We need the link between a screen shell and the arm that carries it, on a moving cockpit.

The shell's face is flat 3 mm sheet. Behind it runs an 8 mm aluminium bar, 86 mm high, centred on your part, which can be tapped M6 wherever you want. The arm is a pair of parallel plates with 58 mm clear between them. In plan they lean 17 degrees from square to the shell. Each plate has two M6 clearance holes 54 mm apart in height, 38 mm out from the face along the middle plane between the plates.

The arm's plates can spring by a few tenths but should not be forced apart by paint. Screws are reached only from outside the arm. Load: 300 N in any direction at the holes. Two per machine, 120 a year.

The arm's plates come from both sides, so a channel between them is the natural form: a web on the shell and two ears that follow the 17 degree lean. One strip of 4 mm S235 makes it with two folds, of 107 and 73 degrees. Welding three plates would add a jig for nothing.

It is 57.7 mm over the ears, which leaves 0.3 mm for the powder coat. The ears are 80 mm high and hold M6 press nuts on their inner faces, because no spanner gets in there once the arm is on. The ear that leans over the web has the longer lever: its holes are 47 mm from the shell's face, measured along the ear. With 300 N sideways there, the root sees 14,100 N mm over 213 mm³, or 66 MPa, against a yield of 235 MPa.

Four M6 holes in the web, 18 mm by 48 mm apart, go through the shell into the bar. I shift them 7 mm off the middle, away from the ear that leans over the web, so that a key reaches every screw.

CAD program (FreeCAD, mm):

```python
"""Front arm mount."""

import FreeCAD as App
import Part
from FreeCAD import Vector
from math import cos, radians, tan

CLEAR = {3: 3.4, 4: 4.5, 5: 5.5, 6: 6.6, 8: 9, 10: 11, 12: 13.5}
NUT_HOLE = {3: 4.2, 4: 5.4, 5: 6.4, 6: 8.7}  # for press nuts
MOUNT_STEP = 24
ARM_T = 4
ARM_GAP = 58
MOUNT_PLAY = 0.3  # for the coat on the shell's mounts, where the arms' plates are free to spring
FRONT_ARM_ANGLE = 17
FRONT_ARM = [((38, 1577), (38, 1523)), ((196, 1343), (144, 1321)), ((90, 1033), (-12, 1088)), ((-305, 782), (-305, 908))]


def holes(plate, points, d):
    return plate.cut([Part.makeCylinder(d / 2, ARM_T, Vector(x, y, 0)) for x, y in points])


def bend(a, b, angle, t):
    """A fold up from the edge a to b of a sheet on z = 0, and its flange's placement: x along the edge from a, y away from it.
    The flange lies left of that edge."""
    along = (b - a).normalize()
    up = Vector(0, 0, t)
    center = a + up * 2
    section = Part.Face(Part.makePolygon([a, a + up, b + up, b, a]))
    turn = App.Rotation(along, angle)
    origin = center + turn.multVec(a - center)
    flange = App.Placement(origin, turn * App.Rotation(Vector(1, 0, 0), along))
    return section.revolve(center, along, angle), flange


def setback(angle, radius):
    """From the start of a bend to the corner of its faces."""
    return radius * tan(radians(angle / 2))


def tab(length, height, radius=4):
    """A flange with two round corners."""
    plate = Part.makeBox(length, height, ARM_T)
    corners = [e for e in plate.Edges
               if abs(e.CenterOfMass.y - height) < 1e-6 and abs(e.CenterOfMass.z - ARM_T / 2) < 1e-6]
    return plate.makeFillet(radius, corners)


def shifted(at, points):
    return [(at[0] + x, at[1] + y) for x, y in points]


def clevis(width, height, skew, reach, ear_holes, size, web_holes, web_size):
    """A channel on z = 0 whose ears lean by skew toward +x. width is over the ears; their holes are (along the ears from the web's middle, y)."""
    lean = radians(skew)
    ends = [s * (width / 2 / cos(lean) - setback(90 - s * skew, 2 * ARM_T)) for s in (-1, 1)]
    web = Part.makeBox(ends[1] - ends[0], height, ARM_T, Vector(ends[0], -height / 2, 0))
    web = holes(web, web_holes, web_size)
    parts = []
    for s, x in zip((-1, 1), ends):
        fold, flange = bend(Vector(x, s * height / 2, 0), Vector(x, -s * height / 2, 0), 90 - s * skew, ARM_T)
        start = flange.Base.dot(flange.Rotation.multVec(Vector(0, 1, 0)))
        ear = tab(height, reach - start, 8)
        ear = holes(ear, [(height / 2 - s * y, out - start) for out, y in ear_holes], size)
        parts += [fold, ear.transformed(flange.toMatrix())]
    return web.multiFuse(parts).removeSplitter()


MOUNT_BOLTS = [(x, y) for x in (-9, 9) for y in (-MOUNT_STEP, MOUNT_STEP)]
FRONT_MOUNT_BOLTS = shifted((-7, 0), MOUNT_BOLTS)  # clear of the leaning ear
ARM_RISE = (FRONT_ARM[0][0][1] - FRONT_ARM[0][1][1]) / 2

out = FRONT_ARM[0][0][0]

result = clevis(ARM_GAP - MOUNT_PLAY, 80, -FRONT_ARM_ANGLE, out + 12, [(out, s * ARM_RISE) for s in (-1, 1)], NUT_HOLE[6], FRONT_MOUNT_BOLTS, CLEAR[6])
Part.show(result)
```
